A fixed steel pin, 2.0 mm across, carries two gears in a servo. Both its ends stand in glass-filled nylon mouldings, and the side load at the worse end is about 160 N at stall. The plastic alone would creep and let the gears drift apart, so we want a bush at each end, the same part for both.

The pin mustn't rattle, but is pushed in by hand at assembly. The lower moulding is a deck only 2.3 mm thick, and its underside must stay closed. The lower gear's steel end, 3.5 mm across, turns on the bush and must be held 0.25 mm above the deck. The bush has to stay put in the plastic without glue. We need 100,000 a year.

Brass C360 turns quickly, which suits 100,000 a year, and it makes a good thrust face for the steel gear.

The bush is 2.0 mm long: 1.75 in the deck and 0.25 above it. That leaves 0.55 of closed floor.

Its outside is 3.5 mm, the size of the gear end that runs on it. Over 1.75 mm the pin alone would press on the plastic with 160 / (2.0 x 1.75) = 46 MPa. The bush brings that down to 160 / (3.5 x 1.75) = 26 MPa.

The bore is 2.005 mm, so the pin slides in by hand with almost no play. The top is countersunk by 0.15 to lead the pin in. The other end has a 0.2 chamfer outside, which starts the bush in its socket. A plain outside would be only 0.03 mm tight in its 3.47 mm socket, and would work loose as the nylon creeps. So the first 1.5 mm from that end has a straight rolled knurl, 3.6 mm over its 24 ridges, which bite 0.065 mm into the nylon. The last 0.5 mm stays plain, for the gear to run on. The knurl is rolled before the bore is reamed, so that it can't squeeze the bore.

CAD program (CadQuery, mm):

```python
"""Pin bush. The chamfered end goes into the nylon; the pin enters the countersunk mouth at the top. The knurl's ridges stand above BUSH_D."""

import cadquery as cq

CENTRE_PIN_D = 2.0
BUSH_D = 3.5
BUSH_BORE = CENTRE_PIN_D + 0.005
BUSH_L = 2.0
LEAD_IN = 0.15
KNURL_D = 3.6  # over the ridges, rolled up from BUSH_D
KNURL_L = 1.5  # the end that the gear runs on stays plain
KNURL_RIDGES = 24
KNURL_GROOVE = 0.15

# Straight knurl that holds in the nylon; the chamfer runs on up its ridges
grooves = (
    cq.Workplane("XY")
    .polarArray(KNURL_D / 2, 0, 360, KNURL_RIDGES)
    .polygon(4, 2 * KNURL_GROOVE)
    .extrude(KNURL_L)
)
bush = (
    cq.Workplane("XY")
    .circle(KNURL_D / 2)
    .extrude(KNURL_L)
    .faces("<Z")
    .edges()
    .chamfer(LEAD_IN + (KNURL_D - BUSH_D) / 2)
    .faces(">Z")
    .workplane()
    .circle(BUSH_D / 2)
    .extrude(BUSH_L - KNURL_L)
    .cut(grooves)
)

# Bore and its countersunk mouth
result = bush.faces(">Z").workplane().cskHole(BUSH_BORE, BUSH_BORE + 2 * LEAD_IN, 90)
```
